- Closes the air duct over the cooling fins of a server GPU card. The technician also pulls the card out by it, with up to 100 N.
- Datum, mm: x from the card's top edge, y from the board's front end, z from the card's rear face.
- Frame below: seat at z 13.6, x 0.3–98.3, y −0.8 to 266.7. M2.5 screws come up through it and reach 4.5 past the seat, at x 5.1, y 90/175/240 and x 93.5, y 38/175/240.
- Fins: x 8.9–89.7, top at z 36, 1.3 gaps; up to y 25 coarser ones, x 15.8–88.4, top at z 36.6, 3.7 gaps. Air should not find an easier way beside them.
- Frame posts at the front: x 8.7–14.1 and 91.1–96.5, up to y 6 and z 36.5.
- Slot latch: recess at y 148.3 in the x 98.6 side, 15.5 wide at its floor, 3.2 deep, sides bevelled 30°.
- Nothing above z 39 or outside x 0–98.6.
- Quantity: 100,000 a year.

The cover has one section over its whole length, so it is a 6063-T6 extrusion, sawn, milled, tapped and anodised.

The 7.5 mm walls settle three things. The latch recess takes 3.2 mm and leaves 4.3 mm, where a 2 mm wall would be cut through. The M2.5 threads, 5.1 mm from the outside, keep 1.15 mm of metal toward the duct. The inner faces stand 1.4 mm from the main fins, close to the fins' own 1.3 mm gap. The coarser front fins stand further from the full walls, 8.3 and 2.7 mm, but at the front end the frame posts narrow the way beside them to 1.7 and 2.7 mm, less than these fins' own 3.7 mm gaps. Outside the posts the card's bracket is closed.

Threads are 5.5 mm deep in 7 mm holes, 1 mm more than the screws reach. The six screws share the pull at 17 N each.

The roof is 2 mm thick, with its inside at z 37. At the front, up to y 11, the walls are milled down to 2.2 and 1.8 mm, less the grooves. The post at x 91.1–96.5 needs this; the other clears the full 7.5 mm wall by 1.2 mm, so the milling on that side can be left out. The cut stops 0.1 mm short of the roof, so the cutter doesn't mark it.

Upright V grooves, 0.7 mm deep at 2.17 mm pitch, are milled into both sides.

CAD program (FreeCAD, mm):

```python
"""Shroud."""

import math

import FreeCAD as App
import Part
from FreeCAD import Vector

WIDTH, FRONT, REAR, TOP, SEAM = 98.6, -0.8, 266.7, 39, 13.6
NOTCH_Y, NOTCH_FLOOR, NOTCH_DEPTH, NOTCH_BEVEL = 148.3, 15.5, 3.2, 30
THREAD = 2.5
PITCH = 0.45
ROOF, RIB_PITCH, GROOVE_DEPTH, GROOVES = 2, 2.17, 0.7, 123
GROOVE_YS = [(FRONT + REAR) / 2 + (i - (GROOVES - 1) / 2) * RIB_PITCH for i in range(GROOVES)]
SLOT_SIDE_GROOVE_YS = [y for y in GROOVE_YS if abs(y - NOTCH_Y) > NOTCH_FLOOR / 2 + NOTCH_DEPTH - GROOVE_DEPTH]
WALL, INNER_R = 7.5, 1  # the walls take the screws and stand one fin gap from the fins
NOSE_WALLS, NOSE_END, NOSE_R = (2.2, 1.8), 11, 4.5
NOSE_TOP = TOP - ROOF - 0.1  # the cutter stays clear of the extruded roof
SHROUD_SCREW_X, SHROUD_TAP, SHROUD_DRILL = 5.1, 5.5, 7
SHROUD_SCREWS = [(SHROUD_SCREW_X, y) for y in (90, 175, 240)] + [(WIDTH - SHROUD_SCREW_X, y) for y in (38, 175, 240)]


def notch():
    """Corners of the bevelled notch for the slot's latch."""
    half = NOTCH_FLOOR / 2
    run = NOTCH_DEPTH * math.tan(math.radians(NOTCH_BEVEL))
    return [
        (WIDTH, NOTCH_Y - half - run),
        (WIDTH - NOTCH_DEPTH, NOTCH_Y - half),
        (WIDTH - NOTCH_DEPTH, NOTCH_Y + half),
        (WIDTH, NOTCH_Y + half + run),
    ]


def shroud_section():
    """The extruded channel in x and z."""
    left = [(0, TOP), (0, SEAM), (WALL, SEAM), (WALL, TOP - ROOF)]
    return left + [(WIDTH - x, z) for x, z in reversed(left)]


def prism(points, direction):
    """Extrude the closed polygon through the points."""
    return Part.Face(Part.makePolygon(points + points[:1])).extrude(direction)


def edges_at(shape, z):
    """Edges with their middle at height z."""
    return [e for e in shape.Edges if abs(e.CenterOfMass.z - z) < 1e-3]


def wall_edges(shape, z):
    """Long edges on the inner faces of the two walls at height z."""
    return [
        e for e in edges_at(shape, z)
        if any(abs(e.CenterOfMass.x - x) < 1e-3 for x in (WALL, WIDTH - WALL))
    ]


def groove(x, y):
    """Square cutter standing on its corner, for one V groove."""
    d = GROOVE_DEPTH
    corners = [(x + d, y), (x, y + d), (x - d, y), (x, y - d)]
    return prism([Vector(px, py, SEAM) for px, py in corners], Vector(0, 0, TOP - SEAM))


shroud = prism([Vector(x, FRONT, z) for x, z in shroud_section()], Vector(0, REAR - FRONT, 0))
shroud = shroud.makeFillet(INNER_R, wall_edges(shroud, TOP - ROOF))
shroud = shroud.makeFillet(0.4, wall_edges(shroud, SEAM))

# room for the posts
nose = Part.makeBox(WIDTH - sum(NOSE_WALLS), 2 * NOSE_END, NOSE_TOP, Vector(NOSE_WALLS[0], -NOSE_END, 0))
nose = nose.makeFillet(NOSE_R, edges_at(nose, NOSE_TOP / 2))
nose = nose.makeFillet(INNER_R, edges_at(nose, NOSE_TOP))
shroud = shroud.cut(nose)

# V grooves between the ribs, and the notch
grooves = [groove(0, y) for y in GROOVE_YS] + [groove(WIDTH, y) for y in SLOT_SIDE_GROOVE_YS]
shroud = shroud.cut(grooves)
shroud = shroud.cut(prism([Vector(x, y, SEAM) for x, y in notch()], Vector(0, 0, TOP - SEAM)))

shroud = shroud.cut([Part.makeCylinder(THREAD / 2, SHROUD_TAP, Vector(x, y, SEAM)) for x, y in SHROUD_SCREWS])
shroud = shroud.cut([Part.makeCylinder((THREAD - PITCH) / 2, SHROUD_DRILL, Vector(x, y, SEAM)) for x, y in SHROUD_SCREWS])

result = shroud
Part.show(result)
```
